Under the nose of a four-duct quadcopter, one part must tie the two front ducts to each other and to the craft's floor. 25 are needed a year.

Datum: the point where the two ducts are closest, at their underside; x forward, z up.
- Duct axes: y = ±88.4 mm. Their exit edges, radius 81 to 84.8 mm, rest at z = 0.
- Two threaded M3 posts, 4.5 mm hexagons, at x = -24.4 and 37. They reach down to z = -0.6. Each joint is clamped with 250 N.
- Round each post, lugs of both ducts fill the height from z = 0 to 37, at the front with a sleeve between them. An upper joiner lies on top, and the post ends 0.6 mm below it.
- The floor ends in a tab from z = -4 to 0, with a 7 mm radius round the rear post, widening behind it. It is clamped in the same joint.
- A hard landing on one duct puts 25 N of vertical shear on this seam.
- Ground: z = -38 mm. Keep weight low at the nose.

Both ducts and the floor's tab meet here, so the part is a waisted block that follows the two round exits. Its edges lie at radius 80 mm, just past the inner rim of the exit edges, and enter each air stream by only 1 mm.

It is 12 mm deep. A pocket 40 mm long and 12.8 mm wide, open at the top, saves weight and leaves a 2 mm sole and at least 2 mm at the sides.

A 4 mm deep recess takes the floor's tab with 0.3 mm of play. The rear screw clamps 2 mm of this part and the tab together; the front one clamps 4 mm. Deep counterbores bring both heads up to those thicknesses. A 0.6 mm pocket lets the front post sink, so the screws squeeze the plastic.

It is printed in ABS, standing on its sole, with support in the counterbores.

CAD program (CadQuery, mm):

```python
"""Chin. The deep lower joiner of the front seam; X runs forward, and z = 0 is the shrouds' underside."""

import math
import cadquery as cq

HALF_SPAN = 88.4  # centre to a motor along x and y: a 250 diagonal
INNER_POST, OUTER_POST, SOCKET_AT = -24.4, 37, 23.1  # along a seam, outward from where two shrouds are closest
POST_SINK, POST_BORE = 0.6, 5.6  # a post stands this deep in a pocket and so ends short of the upper joiner: its screws squeeze the ducts' lugs
M3_CLEAR = 3.4
HEAD_CLEAR = 6.6
PRINT_GAP = 0.3
LIP_R = 88
SKIRT_OUT = 22.5
EAR_R = 7
PLATE = 4
CHIN_DEPTH, CHIN_EDGE_R, CHIN_IN = 12, 80, 20  # the last in degrees of the shroud
CHIN_REACH, CHIN_NOSE, CHIN_WALL = 49, 28, 2


def polar(r, degrees):
    return cq.Vector(r * math.cos(math.radians(degrees)), r * math.sin(math.radians(degrees)))


def skirt_plan(reach, inward):
    """The part of a seam between two radial cuts of each shroud; X runs outward along the seam."""
    inner, outer = (cq.Vector(0, HALF_SPAN) + polar(reach, a - 90) for a in (-inward, SKIRT_OUT))
    near, far = (cq.Vector(0, HALF_SPAN) + polar(LIP_R + 1, a - 90) for a in (-inward, SKIRT_OUT))
    half = [near, inner, outer, far]
    points = [(p.x, -p.y) for p in half] + [(p.x, p.y) for p in half[::-1]]
    return cq.Workplane("XY").polyline(points).close()


ear = cq.Workplane("XY").center(INNER_POST, 0).circle(EAR_R + CHIN_WALL).extrude(-CHIN_DEPTH)
nose = (
    cq.Workplane("XY")
    .center((SOCKET_AT + CHIN_REACH) / 2, 0)
    .rect(CHIN_REACH - SOCKET_AT, CHIN_NOSE)
    .extrude(-CHIN_DEPTH)
)
ducts = (
    cq.Workplane("XY")
    .pushPoints([(0, HALF_SPAN), (0, -HALF_SPAN)])
    .circle(CHIN_EDGE_R)
    .extrude(-CHIN_DEPTH)
)
chin = (
    skirt_plan(CHIN_EDGE_R - 3, CHIN_IN)
    .extrude(-CHIN_DEPTH)
    .union(ear)
    .union(nose)
    .cut(ducts)
)
chin = chin.edges("|Z").edges(">X").fillet(3)
chin = (
    chin.edges("|Z")
    .filter(lambda e: e.Center().x < 0 and abs(e.Center().y) > EAR_R + CHIN_WALL)
    .fillet(2)
)
chin = chin.faces("<Z").edges().chamfer(0.6)

# A recess for the floor's tab, and a pocket to save weight
tab = (
    cq.Workplane("XY")
    .center(INNER_POST - EAR_R, 0)
    .slot2D(2 * EAR_R + 2 * (EAR_R + PRINT_GAP), 2 * (EAR_R + PRINT_GAP))
    .extrude(-PLATE)
)
tab_root = (
    cq.Workplane("XY")
    .center(INNER_POST + PRINT_GAP - 2 * EAR_R, 0)
    .rect(4 * EAR_R, 6 * EAR_R)
    .extrude(-PLATE)
)
pocket = (
    cq.Workplane("XY")
    .center((INNER_POST + OUTER_POST) / 2, 0)
    .slot2D(OUTER_POST - INNER_POST - 3 * EAR_R, 2 * (HALF_SPAN - CHIN_EDGE_R - CHIN_WALL))
    .extrude(CHIN_WALL - CHIN_DEPTH)
)
chin = chin.cut(tab.union(tab_root)).cut(pocket)

for x, grip in ((INNER_POST, PLATE + CHIN_WALL), (OUTER_POST, PLATE)):
    chin = (
        chin.faces("<Z")
        .workplane(origin=(x, 0, -CHIN_DEPTH))
        .cboreHole(M3_CLEAR, HEAD_CLEAR, CHIN_DEPTH - grip)
    )
chin = chin.cut(cq.Workplane("XY").center(OUTER_POST, 0).circle(POST_BORE / 2).extrude(-POST_SINK))

result = chin
```
